The palm cover of a prosthetic hand has a large notch in which the thumb moves. Behind it lie motors and leads that the wearer must not touch or snag. This part closes the notch from inside.

Coordinates: x from the hand's rear edge, y toward the thumb, z out of the back, all from the wrist axis.
- Notch: x = 14 to 56, everything beyond y = 9. The palm cover is 2 mm thick, and its inner surface is supplied as a file.
- Gear block: ends at x = 19 above z = -11.2, and at x = 10.3 below that. In the space below, the thumb's flange turns about y = 20, z = -17; it is 23 mm across and reaches from x = 15.7 to 19. Behind the flange turns a wheel 18 mm across. A screw head stands on the block's lower face at y = 4.5, z = -16; it is 5.5 mm across and reaches to x = 13.3.
- Finger housings: flat undersides at z = -7, with M2 threads at (64, 22.5) and (67, 15.5).
- Thumb bracket: comes down through z = -7 between x = 41.2 and 51.2, at most 10 mm wide there, centred on y = 20. It is fitted together with the thumb's motor: up from below, 5 mm too far forward, then back into place.
- Thumb motor: 12 mm across, along x at y = 20, z = -17, from x = 47 to 79. It is fitted after this part, from below.
- Index nut: reaches back to x = 69.4 and down to z = -8.9, between y = 25.3 and 31.7.

It carries no load. Sweat and rain reach it. 100 a year.

The part is a screen, so it should be thin and follow its neighbours. Three walls of 1.2 mm do it: a ceiling under the finger housings, a side wall at y = 7.5 to 8.7, just inside the notch's edge, with a tongue at its rear end, and a cross wall at x = 57.2, just past its front end.

Their outer edges follow the palm cover's inner surface with 0.5 mm of clearance. That curved edge and the small number favour sintered PA12 over bent sheet.

The openings come from what passes through. The ceiling has a slot 11 mm wide for the thumb's bracket, which runs on to the cross wall so that the bracket can slide back into place, and a cut-out at its front edge for the index nut. The cross wall has a slot 13 mm wide that is open downward, so the thumb's motor can drop in after the liner is fixed.

Two M2 screws into the finger housings hold it. Their holes are 2.6 mm, as sintered holes stray by up to 0.25 mm.

The side wall itself ends at x = 19.5, as the thumb's flange turns behind it. Alone it would leave a strip open below the gear block's step, from the block's lower face at x = 10.3 to the wall, 9.2 mm wide and about 16 mm high, partly hidden behind the notch's edge. That is too narrow for a fingertip, but a cord or a chain could pass, and a motor lies behind it. So the side wall has a tongue on its inner face, 1.2 mm thick, from z = -11.7 down to 0.5 mm from the palm cover. It runs back at y = 6.3 to 7.5 from x = 22 to 13.8, crosses to y = 9 at x = 13.8 to 15, and runs on at y = 7.8 to 9 as far as x = 10.8. That clears the thumb's flange by 0.7 mm, the wheel by 2 mm, and the screw head and the block by 0.5 mm.

The block's lower part ends at z = -20.5, about 7 mm above the palm cover, and a cord could pass under it, round the tongue's end. Below z = -21 the tongue therefore runs on under the block to x = 1. The widest gap left round the tongue is about 1.5 mm, under the hand's round base behind the block.

As drawn, the liner does not close the thumb's side of the block. Beyond y = 9 a cord can still pass under the block and up behind it. The block's outer side, at y = 31.5, also stands about 4 mm from the back shell, and a chain can pass there. Both ways lead to the index finger's motor and its lead. Before the liner is made, it needs one more wall of 1.2 mm, at x = 8 to 9.2, that fills the gap between the block and the palm cover from the tongue round to the ceiling. Outside y = 32 the ceiling must run back beside the block to that wall. Both keep 0.5 mm from the block and from the palm cover.

The ceiling's slot stays open in front of the thumb's bracket, from x = 51.2 to 57.2 and 11 mm wide. The thumb's motor lies under it, but a cord can pass beside the motor and reach the finger motors above. Once the thumb is in place, a plug of closed-cell foam, 7 x 12 x 3 mm, must be glued into the slot from below, before the palm cover goes on.

CAD program (CadQuery, mm):

```python
"""Thumb liner."""

import math
import cadquery as cq

OUTER_KNUCKLE = 98
INNER_KNUCKLE = 101
COARSE_CLEAR = {2: 2.6, 2.5: 3.1, 4: 4.8}
SHELL_WALL = 2
HAND_ROWS = [
    (0.1, 31, -26.7, 26.2, 2.4, 2.4, 0, 0),
    (3.5, 33.8, -28.6, 26.1, 2.6, 2.9, 1, 0.05),
    (9, 36, -29, 25.7, 2.9, 3.3, 2, 0.1),
    (20, 38, -28.5, 25, 3.1, 3.2, 2, 0.12),
    (32, 39.4, -27.7, 24.3, 3.2, 3, 2, 0.13),
    (50, 40.2, -26.8, 23, 3.3, 2.8, 2, 0.14),
    (72, 40.3, -26.5, 20.5, 3.4, 2.8, 2, 0.14),
]
PALM_ROWS = HAND_ROWS + [(79, 40.2, -26.2, 19.5, 3.4, 2.8, 2, 0.14), (84, 40.1, -24, 18.5, 3.5, 2.8, 2, 0.12), (87.5, 40, -17, 18, 3.5, 3, 2, 0.05)]
HEEL, HEEL_SPAN = (0, 0, 0, 0.02, 0.08, 0.14, 0.18, 0.18, 0.15, 0.1), (16, 76)  # the palm swells on the little finger's side, between these angles
PALM_ROWS = [(*row, heel) for row, heel in zip(PALM_ROWS, HEEL)]
THUMB_NOTCH = (14, 56, 9)  # from x, to x, from y
MOTOR_D = 12
CARRIER_HEIGHT = 14
SWING_AXIS = (20, -17)
BLOCK_FRONT = 19
BARREL_REAR = 41
HANGER_X = BARREL_REAR + 0.2
HANGER_T = 10
LINER_SCREWS, LINER_T = [(OUTER_KNUCKLE - 34, 22.5), (INNER_KNUCKLE - 34, 15.5)], 1.2


def on_row(row, angle):
    """A point of a superellipse across x, so many degrees round from its underside. Fullness 2 is an ellipse, 4 nearly square."""
    x, half, low, high, above, below, mid, lean, heel = row
    across, up = math.sin(math.radians(angle)), -math.cos(math.radians(angle))
    n = above if up > 0 else below
    r = (abs(across) ** n + abs(up) ** n) ** (-1 / n)
    if HEEL_SPAN[0] < 360 - angle < HEEL_SPAN[1]:
        r *= 1 + heel * math.sin(math.pi * (360 - angle - HEEL_SPAN[0]) / (HEEL_SPAN[1] - HEEL_SPAN[0])) ** 2
    depth = high - mid if up > 0 else (mid - low) * (1 + lean * r * across)
    return cq.Vector(x, half * r * across, mid + depth * r * up)


def section(row):
    points = [on_row(row, 360 * k / 32) for k in range(32)]
    return cq.Wire.assembleEdges([cq.Edge.makeSpline(points, periodic=True, parameters=list(range(33)))])


def evened(rows, count):
    """Rows at even steps, on curves that pass through the given ones without overshoot."""
    steps = [math.hypot(b[0] - a[0], max(abs(v - u) for u, v in zip(a[1:4], b[1:4]))) for a, b in zip(rows, rows[1:])]
    rates = [[(v - u) / h for u, v in zip(a, b)] for a, b, h in zip(rows, rows[1:], steps)]
    slopes = [rates[0], *([2 * p * q / (p + q) if p * q > 0 else 0 for p, q in zip(a, b)] for a, b in zip(rates, rates[1:])), rates[-1]]
    out = []
    for i in range(count):
        s, k = i * sum(steps) / (count - 1), 0
        while k < len(steps) - 1 and s > steps[k]:
            s, k = s - steps[k], k + 1
        t, h = s / steps[k], steps[k]
        weights = ((1 + 2 * t) * (1 - t) ** 2, t * (1 - t) ** 2 * h, t * t * (3 - 2 * t), t * t * (t - 1) * h)
        out.append(tuple(sum(w * v for w, v in zip(weights, values)) for values in zip(rows[k], slopes[k], rows[k + 1], slopes[k + 1])))
    return out


def inset(rows, wall):
    """The rows of the room behind a wall."""
    out = []
    for k, row in enumerate(rows):
        a, b = rows[max(k - 1, 0)], rows[min(k + 1, len(rows) - 1)]
        half, low, high = (wall * min(math.hypot(1, (b[i] - a[i]) / (b[0] - a[0])), 1.6) for i in (1, 2, 3))
        out.append((row[0], row[1] - half, row[2] + low, row[3] - high, *row[4:]))
    return out


def body(rows, count=24):
    return cq.Workplane(obj=cq.Solid.makeLoft([section(row) for row in evened(rows, count)]))


def block(x, y, z):
    return cq.Workplane(origin=(x[0], y[0], z[0])).box(x[1] - x[0], y[1] - y[0], z[1] - z[0], centered=False)


top, wall_y, wall_x = -CARRIER_HEIGHT / 2, THUMB_NOTCH[2] - 1.5, HANGER_X + HANGER_T + 6
part = (
    block((BLOCK_FRONT + 0.5, 70), (wall_y, 45), (top - LINER_T, top))
    .union(block((BLOCK_FRONT + 0.5, wall_x), (wall_y, wall_y + LINER_T), (-35, top)))
    .union(block((wall_x, wall_x + LINER_T), (wall_y, 45), (-35, top)))
)
for x, y, high in (  # the tongue that closes the notch's rear end toward the palm
    ((13.8, 22), (wall_y - LINER_T, wall_y), -11.7),  # inside the thumb's flange
    ((13.8, 15), (wall_y - LINER_T, THUMB_NOTCH[2]), -11.7),  # across, between the flange and the screw head
    ((10.8, 15), (THUMB_NOTCH[2] - LINER_T, THUMB_NOTCH[2]), -11.7),  # past the screw head to the gear block
    ((1, 15), (THUMB_NOTCH[2] - LINER_T, THUMB_NOTCH[2]), -21),  # on under the gear block
):
    part = part.union(block(x, y, (-35, high)))
part = part.intersect(body(inset(PALM_ROWS, SHELL_WALL + 0.5), 30))
part = part.cut(block((HANGER_X - 0.5, wall_x), (SWING_AXIS[0] - 5.5, SWING_AXIS[0] + 5.5), (-10, 0)))
part = part.cut(block((68, 70), (24, 33), (-10, 0)))  # the index nut passes here

motor_slot = (
    cq.Workplane("YZ", origin=(wall_x, 0, 0))
    .center(SWING_AXIS[0], SWING_AXIS[1] - 10)
    .slot2D(20 + MOTOR_D + 1, MOTOR_D + 1, 90)
    .extrude(LINER_T)
)
screw_holes = (
    cq.Workplane("XY", origin=(0, 0, top))
    .pushPoints(LINER_SCREWS)
    .circle(COARSE_CLEAR[2] / 2)
    .extrude(-3)
)

result = part.cut(motor_slot).cut(screw_holes)
```
